A whole robot hangs from this part, which a screw moves along two rails. From the rails' seat, z = 0, and midway between them, y = 0: size 20 carriages stand at y = ±32, each 44 mm wide, with tops at z = 30 and four M5 threads, 6 mm deep, at ±25 along and ±16 mm across. The screw's axis is at y = -77, z = 20; its flanged nut has a 22 mm body and is held by four M4 screws, ±13.9 mm across and ±8 mm up from that axis. Switches 4.7 mm high on the seat must sense the nut's carrier within 3 mm. A lifting foot bolts on top with M8 at ±12 along, ±32 across. The base below spans y = -104 to 58, and safety hooks must pass both its edges. The rope pulls up with 5.1 kN and sideways with 0.75 kN, 0.18 m above the carriages. Outdoors; 30 a year.

Side pull adds to the lift: 0.75 kN x 0.18 m over 64 mm is 2.1 kN, so one carriage carries 4.7 kN, or 1.2 kN on each M5 screw.

The lifting bolts lie straight over the rails, so the main pull passes down through the plate and hardly bends it. A plate 20 mm thick gives the M8 threads their full depth and lets the M5 heads sink 5 mm.

A boss at one side holds the nut. It is 42 mm wide and clears the carriage by 2 mm. Its underside is at z = 6, which is 1.3 mm above the switches, so the boss itself trips them and no extra target is needed.

The plate reaches 5 mm past the base on both sides, so hooks screwed to its edges hang clear. Each edge has two M6 threads, 15 mm deep. Plate and boss are one piece, milled from 6061 bar and anodised. On a three-axis mill that takes five set-ups: top, underside, both edges and the nut's end.

CAD program (build123d, mm):

```python
"""Slider."""

from math import cos, radians, sin
from build123d import *

UP = (0, 0, 1)
DOWN = (0, 0, -1)
FORE = (1, 0, 0)
FAR = (0, 1, 0)
ABOVE, BELOW = (Align.CENTER, Align.CENTER, Align.MIN), (Align.CENTER, Align.CENTER, Align.MAX)
BOTH = (-1, 1)


def at(x, y, z, out=UP, across=None):
    """A place whose z axis points along out."""
    return Location(Plane((x, y, z), across or (FAR if abs(out[0]) > 0.9 else FORE), out))


def grid(x, y, centre=(0, 0)):
    """The four corners of a hole pattern."""
    return [(centre[0] + i * x, centre[1] + j * y) for i in BOTH for j in BOTH]


def polar(r, angle):
    return r * cos(radians(angle)), r * sin(radians(angle))


PITCH = {3: 0.5, 4: 0.7, 5: 0.8, 6: 1, 8: 1.25, 10: 1.5, 12: 1.75, 16: 2}
CLEAR = {3: 3.4, 4: 4.5, 5: 5.5, 6: 6.6, 8: 9, 10: 11}
SPOT = {3: 6, 4: 8, 5: 10, 6: 11}  # counterbores
BREAK = 0.5  # lead-in chamfers
GUIDE_20 = dict(size=20, rail_h=17.5, m=5, head=9.5, sink=8.5, length=92, block=65, width=44, gap=4.6, height=30, holes=grid(25, 16), deep=6, kn=21.2)
SCREW_H = 20
BOSS_W = 42
NUT_D = 22
NUT_H = 28
NUT_L = 28
NUT_HOLES = [polar(16, a) for a in (30, 150, 210, 330)]
TRIM = dict(GUIDE_20, name="Trim", stroke=200, pose=-89, rails=(-32, 32), stations=(0,), rail_screws=5, screw_y=-77, edges=(-104, 58), saddle=70, boss=70, overhang=5, top=50, screws=(25, 20), bolts=grid(12, 32), screw_d=16, lead=4)
KEEPER_SCREWS = [(s * 15, (TRIM["height"] + TRIM["top"]) / 2) for s in BOTH]


def drill(d, depth, *mouths):
    with Locations(*mouths):
        Cylinder(d / 2, depth, align=BELOW, mode=Mode.SUBTRACT)


def tap(m, depth, *mouths):
    """Blind tapped holes, drilled three pitches deeper than the thread."""
    drill(m, depth, *mouths)
    drill(m - PITCH[m], depth + 3 * PITCH[m], *mouths)


def seat(d, depth, *mouths):
    """A bore that fits, with its lead-in."""
    drill(d, depth, *mouths)
    with Locations(*mouths):
        Cone(d / 2, d / 2 + BREAK, BREAK, align=BELOW, mode=Mode.SUBTRACT)


def counterbore(m, sink, depth, *mouths):
    drill(SPOT[m], sink, *mouths)
    drill(CLEAR[m], depth, *mouths)


def saddle_edges(stage):
    return [edge + s * stage["overhang"] for s, edge in zip(BOTH, stage["edges"])]


def carriage_screws(stage):
    return [(station + x, rail + y) for station in stage["stations"] for rail in stage["rails"] for x, y in stage["holes"]]


def screw_seat(stage):
    """Height of the carriage screws' heads: they end 1 short of their threads' floor."""
    return stage["height"] - stage["deep"] + 1 + stage["screws"][1]


def saddle(stage):
    """Lies across its stage: x is the stage's y, y is its z, and the screw runs along z."""
    (y0, y1), screw_y, low, top, length = saddle_edges(stage), stage["screw_y"], stage["height"], stage["top"], stage["saddle"]
    with BuildPart() as piece:
        with BuildSketch():
            Polygon((y0, low), (y1, low), (y1, top), (y0, top), align=None)
        extrude(amount=length / 2, both=True)
        with Locations((screw_y, SCREW_H, -length / 2)):
            Box(BOSS_W, NUT_H, stage["boss"], align=ABOVE)
        mouth = at(screw_y, SCREW_H, -length / 2, DOWN)
        seat(NUT_D, length if stage is TRIM else NUT_L + 1, mouth)
        drill(stage["screw_d"] + 2, stage["boss"], mouth)
        tap(4, 10, *[at(screw_y + y, SCREW_H + z, -length / 2, DOWN) for y, z in NUT_HOLES])
        counterbore(stage["m"], top - screw_seat(stage), top - low, *[at(y, top, x, FAR) for x, y in carriage_screws(stage)])
    return piece.part


with BuildPart() as piece:
    add(saddle(TRIM))
    drill(8, TRIM["top"] - TRIM["height"], *[at(y, TRIM["top"], x, FAR) for x, y in TRIM["bolts"]])
    tap(6, 15, *[at(edge, z, x, (s, 0, 0)) for s, edge in zip(BOTH, saddle_edges(TRIM)) for x, z in KEEPER_SCREWS])

result = piece.part
```
